A subminiature switch must be held in a pocket of a live aluminium housing, and its trip point must be adjustable. Positions are x and y from the pocket's centre.
- The pocket is 22 × 22 mm with 2.2 mm corners and 10.5 mm deep to its cover.
- Two M2.5 threads in its floor lie at (-8, -5) and (8, 5).
- A 5 mm dog comes up through the floor at (0, -4) and travels 3.5 mm toward -y. It presses the switch's plunger at rest.
- The switch is 5.8 mm thick, with two 2 mm holes at (-4.75, 3.85) and (1.75, 3.85). M2 nuts, 1.6 mm high, go on top.
- Adjustment of at least 0.5 mm each way along y.
- The 24 V switch circuit must stay insulated from the housing.
- 1,000 a year.

Insulation and a stiff base for a small switch suggest phenolic sheet, routed in one set-up from the back.

At 2.5 mm the plate is thick enough to sink two M2 countersunk heads, 1.25 mm deep, flush with its back. Plate, switch and nuts then stack to 9.9 mm in a 10.5 mm pocket.

The two fixing slots are 2.7 mm wide and 4.2 long, which lets an M2.5 screw shift 0.85 mm each way. With 0.1 mm on each side of the screws, the slots also guide the plate. It is 21.4 mm wide, which keeps it 0.3 mm clear of the pocket's sides, and 19 mm high, which leaves 1.5 mm at each end for the adjustment.

A 7 mm slot, open at the lower edge and ending at y = 0, gives the dog 1 mm on each side and lets it travel down freely. The fixing slots lie on opposite corners, clear of both dog and switch.

The model, in build123d:

```python
"""Switch plate."""

from build123d import *

CAVITY_R = 2.2
DOG_D = 5
DOG_Z = 13.5
SWITCH_PITCH = 6.5
PLUNGER_X = -1.5
PLUNGER_FREE = 5.9
PLUNGER_PRESSED = 0.55
SWITCH_Z = DOG_Z + DOG_D / 2 + PLUNGER_FREE - PLUNGER_PRESSED
PLATE_W, PLATE_H, PLATE_T, PLATE_Z = 21.4, 19, 2.5, 17.5
PLATE_SCREWS, PLATE_SLOT = [(-8, -5), (8, 5)], (4.2, 2.7)  # the slots set the trip point
PLATE_GAP_W, PLATE_GAP_TOP = 7, 0  # the dog's way through the plate
SWITCH_SCREW_HEAD = 4.5
SWITCH_SCREW_HOLE = 2.2
SWITCH_SCREW_SUNK = 0.1
SWITCH_SCREWS = [(PLUNGER_X + side * SWITCH_PITCH / 2, SWITCH_Z - PLATE_Z) for side in (-1, 1)]

with BuildPart() as plate:
    with BuildSketch():
        RectangleRounded(PLATE_W, PLATE_H, CAVITY_R)
        with Locations((0, PLATE_GAP_TOP - PLATE_H / 2)):
            SlotOverall(PLATE_H, PLATE_GAP_W, rotation=90, mode=Mode.SUBTRACT)
        with Locations(*PLATE_SCREWS):
            SlotOverall(*PLATE_SLOT, rotation=90, mode=Mode.SUBTRACT)
    extrude(amount=PLATE_T)
    with Locations(*[Location((x, y, 0), (180, 0, 0)) for x, y in SWITCH_SCREWS]):
        CounterSinkHole(SWITCH_SCREW_HOLE / 2, SWITCH_SCREW_HEAD / 2 + SWITCH_SCREW_SUNK, counter_sink_angle=90)

result = plate.part
```
